- Fixed barrier between the two air ports of a vane actuator; also ends the vane's swing.
- Datum: shaft axis, chamber middle z = 0, barrier centred on +Y.
- Sits in a 57 bore between end walls at z ±21 with R3 corners, beside a turning 27 hub. The housing must close without clamping it.
- Each end wall has two blind holes at x ±8, y 21, 3.5 deep: 4.04 across at one end, 4.1 at the other.
- Air enters through 8.4 holes in the bore at x 6.5, z 9 and x −6.5, z −9, and must reach a parked vane.
- The vane's rubber pads stand 5 mm off its mid-plane, from radius 16 outward, and must touch after 271° of swing.
- Carries a one-piece rubber seal, 2.1 wide and 2.3 high when squeezed, against bore, end walls and hub.
- 630 N sideways from air, 600 N from the vane; 20,000 a year.

Bays, ribs and sloping flanks suit die casting, and 20,000 a year pays for the die. A380 fills the thin ribs.

The flanks stand 44.5° either side of the middle, which gives the 271°. Up to about y = 19.5 each is one flat face for the pad. Above it, bays cored from both sides lead air from the port to the vane. A 5.5 spine between them carries the seal groove, 3 wide with its floor 2.3 from the sealed walls, and leaves 1.25 of metal on each side.

Four 4 mm dowels, pressed 5 deep into the ends, stand 3 proud into the end walls. If only the tighter pair works, each takes 315 N, or 25 MPa in shear.

The ends are milled to leave 0.1 of play each; the cast nose and back keep 0.3. A 2.5 chamfer clears the R3 corners by 0.09 at the closest point, so the housing never clamps the piece.

The part in FreeCAD (millimetres):

```python
"""Stopper. The fixed barrier between the two ports, with its seal groove and dowel holes"""

import FreeCAD as App
import Part
from FreeCAD import Vector
from math import isclose, radians, sin, tan

DRAFT = 1
BLEND_R = 0.8
CORE_DRAFT = 3
LEAD_IN = 0.3
BORE_D = 57
CHAMBER_Z = 21
DOWEL_PITCH, DOWEL_Y = 16, 21  # two in each end of the stopper
DOWEL_PRESS_D = 3.98
DOWEL_PRESS_DEPTH = 5.5
HUB_D = 27
SWING = 271  # 270 +4/0: the cushions touch here, and each gives about half a degree at full pressure
CUSHION_T = 10
STOPPER_PLAY, STOPPER_GAP = 0.1, 0.3  # at each milled end; at the cast nose and back
STOPPER_Z = CHAMBER_Z - STOPPER_PLAY
STOPPER_NOSE, STOPPER_W, STOPPER_CHAMFER = HUB_D / 2 + STOPPER_GAP, 30, 2.5  # the cast chamfer clears the chamber's corner radius
SPINE_W, RIB_T, END_RIB_Z = 5.5, 4, 14.2
BAY_Y, BAY_EDGE_R = 20.5, 0.3  # below the bays each flank is one flat face for the cushion
GROOVE_W, GROOVE_DEPTH, GROOVE_R = 3, 2.3, 1  # depth from the sealed walls


def slope(degrees):
    return tan(radians(degrees))


def rounded_rectangle(length, width, radius, center=Vector(0, 0, 0)):
    """A wire parallel to XY, with its corners rounded."""
    x, y = length / 2 - radius, width / 2 - radius
    corners = [(x, y), (-x, y), (-x, -y), (x, -y)]
    arcs = [
        Part.makeCircle(radius, center + Vector(cx, cy, 0), Vector(0, 0, 1), 90 * i, 90 * (i + 1))
        for i, (cx, cy) in enumerate(corners)
    ]
    edges = []
    for arc, following in zip(arcs, arcs[1:] + arcs[:1]):
        start = arc.valueAt(arc.LastParameter)
        end = following.valueAt(following.FirstParameter)
        edges += [arc, Part.makeLine(start, end)]
    return Part.Wire(edges)


def side_placement(position, way=1):
    """Lays local x along Y, with local z pointing out along X or -X."""
    rotation = App.Rotation(Vector(0, 1, 0), Vector(0, 0, way), Vector(way, 0, 0), "ZXY")
    return App.Placement(position, rotation)


def hole(d, depth, sink_d=None):
    """A flat-bottomed hole down from z = 0, with a 90 degree lead-in."""
    sink = ((sink_d or d + 2 * LEAD_IN) - d) / 2
    points = [(0, 0), (0, -depth), (d / 2, -depth), (d / 2, -sink), (d / 2 + sink, 0), (0, 0)]
    profile = Part.Face(Part.makePolygon([Vector(x, 0, z) for x, z in points]))
    return profile.revolve(Vector(0, 0, 0), Vector(0, 0, 1), 360)


def stopper_casting(stock=0):
    """A sector, cored from both sides, whose flanks lie flat against the vane's cushions at both ends of the swing."""
    half, back, end = STOPPER_W / 2, BORE_D / 2 - STOPPER_GAP, STOPPER_Z + stock
    flank = (360 - SWING) / 2
    apex = CUSHION_T / 2 / sin(radians(flank))
    nose_x = (STOPPER_NOSE - apex) / (1 / slope(flank) - slope(DRAFT))
    side = [(nose_x, apex + nose_x / slope(flank)), (half, apex + half / slope(flank)), (half, BORE_D / 2)]
    bay_z, bay_length = (END_RIB_Z + RIB_T / 2) / 2, END_RIB_Z - RIB_T / 2

    sector = Part.makeCylinder(back, 2 * end, Vector(0, 0, -end))
    rims = [e for e in sector.Edges if isinstance(e.Curve, Part.Circle)]
    sector = sector.makeChamfer(STOPPER_CHAMFER + stock, rims)

    outline = [(0, STOPPER_NOSE), *side, *[(-x, y) for x, y in reversed(side)], (0, STOPPER_NOSE)]
    profile = Part.Face(Part.makePolygon([Vector(x, y, -end) for x, y in outline]))
    sector = sector.common(profile.extrude(Vector(0, 0, 2 * end)))

    bay = stopper_bay(bay_length)
    for way in (1, -1):
        for z in (bay_z, -bay_z):
            place = side_placement(Vector(way * SPINE_W / 2, BAY_Y, z), way)
            sector = sector.cut(bay.transformed(place.toMatrix()))

    # the mouths of the bays, without the outer edges of the flanks
    in_flanks = []
    for edge in sector.Edges:
        center = edge.CenterOfMass
        x = abs(center.x)
        if (isclose(center.y, apex + x / slope(flank), abs_tol=0.01)
                and nose_x + 0.1 < x < half - 0.1
                and abs(center.z) < end - STOPPER_CHAMFER - stock):
            in_flanks.append(edge)
    return sector.makeFillet(BAY_EDGE_R, in_flanks)


def stopper_bay(length):
    """The room between two ribs, through which the air passes from the port to the vane."""
    depth = STOPPER_W / 2
    growth = depth * slope(CORE_DRAFT)
    inner = rounded_rectangle(HUB_D / 2, length, GROOVE_R, Vector(HUB_D / 4, 0, 0))
    outer = rounded_rectangle(
        HUB_D / 2 + 2 * growth, length + 2 * growth, GROOVE_R + growth, Vector(HUB_D / 4, 0, depth)
    )
    bay = Part.makeLoft([inner, outer], True, True)
    return bay.makeFillet(BLEND_R, [e for e in bay.Edges if e.CenterOfMass.z < 0.01])


def groove_floor():
    """The floor of the seal groove, which runs all round the stopper."""
    floor = Part.Face(rounded_rectangle(
        (BORE_D - HUB_D) / 2 - 2 * GROOVE_DEPTH, 2 * (CHAMBER_Z - GROOVE_DEPTH), GROOVE_R
    ))
    place = side_placement(Vector(-GROOVE_W, (BORE_D + HUB_D) / 4, 0))
    return floor.transformed(place.toMatrix())


groove = Part.makeBox(GROOVE_W, 2 * BORE_D, 2 * BORE_D, Vector(-GROOVE_W / 2, -BORE_D, -BORE_D))
groove = groove.cut(groove_floor().extrude(Vector(2 * GROOVE_W, 0, 0)))

stopper = stopper_casting().cut(groove)
dowel_hole = hole(DOWEL_PRESS_D, DOWEL_PRESS_DEPTH)
for turn in (0, 180):
    for x in (-DOWEL_PITCH / 2, DOWEL_PITCH / 2):
        tool = dowel_hole.translated(Vector(x, DOWEL_Y, STOPPER_Z))
        stopper = stopper.cut(tool.rotated(Vector(0, 0, 0), Vector(0, 1, 0), turn))

result = stopper
Part.show(result)
```
